- Covers the speed controller in a drone's motor mount and lies between mount and motor. 800 a year.
- Datum: the rotor's axis; x runs outward along the arm.
- The mount's flat top reaches from x = -80 to 48 and is 62 mm wide.
- The motor stands on the lid. Its four M4 screws, on a 53 mm square, pass through and must keep their tension under 270 N of thrust.
- Three capacitors, 10 mm across, stand up through it in a row across the arm at x = -67, 10.6 mm apart. Their hood is held by M3 screws at y = ±26.5.
- The motor's socket, 24 × 9 mm with round ends, comes up at x = -38, long side across the arm. A rubber bush with a 1.5 mm wall surrounds it and must seal.
- Rain and wash water.

The motor's screws clamp straight through this lid. A plastic one would creep and let them loosen, so it is aluminium sheet, 2 mm thick and flat, so that the motor sits square. All its features are outlines, which a laser cuts in one pass with no tool.

The plan follows the mount's top, 128 × 62 mm with 2 mm corners. The capacitors' row measures 31.2 × 10 mm, and one 34 × 16 mm window clears it all round, inside the hood's screws.

The socket's opening is the one fit that matters. With its bush the socket measures 27 × 12 mm; the opening is 26.7 × 11.7 mm. The rubber is therefore squeezed 0.15 mm all round, holds itself in the lid and keeps water out. Screw holes are plain clearance, 4.5 mm for the motor and 3.4 mm for the hood. Tumbling takes the burrs off before anodising.

The part in build123d (millimetres):

```python
"""Mount lid."""

from build123d import *

CLEAR = {3: 3.4, 4: 4.5, 5: 5.5, 6: 6.6}
MOUNT_FROM = -80
MOUNT_TO = 48
MOUNT_W = 62
MOTOR_SCREW, LID_T = 26.5, 2
HOOD_X = -67
PHASE_X = -38
PHASE_PLUG = (24, 9, 7)
PHASE_BUSH_WALL = 1.5
MOTOR_SCREWS = [Vector(x, y) for x in (-MOTOR_SCREW, MOTOR_SCREW) for y in (-MOTOR_SCREW, MOTOR_SCREW)]
HOOD_SCREWS = [Vector(HOOD_X, y) for y in (-MOTOR_SCREW, MOTOR_SCREW)]
MOUNT_X = (MOUNT_FROM + MOUNT_TO) / 2


def phase_slot(grow=0, mode=Mode.ADD):
    with Locations((PHASE_X, 0)):
        SlotOverall(PHASE_PLUG[0] + 2 * grow, PHASE_PLUG[1] + 2 * grow, rotation=90, mode=mode)


with BuildPart() as lid:
    with BuildSketch():
        with Locations((MOUNT_X, 0)):
            RectangleRounded(MOUNT_TO - MOUNT_FROM, MOUNT_W, 2)
        with Locations(*MOTOR_SCREWS):
            Circle(CLEAR[4] / 2, mode=Mode.SUBTRACT)
        with Locations(*HOOD_SCREWS):
            Circle(CLEAR[3] / 2, mode=Mode.SUBTRACT)
        with Locations((HOOD_X, 0)):
            RectangleRounded(16, 34, 2, mode=Mode.SUBTRACT)
        phase_slot(PHASE_BUSH_WALL - 0.15, Mode.SUBTRACT)
    extrude(amount=LID_T)

result = lid.part
```
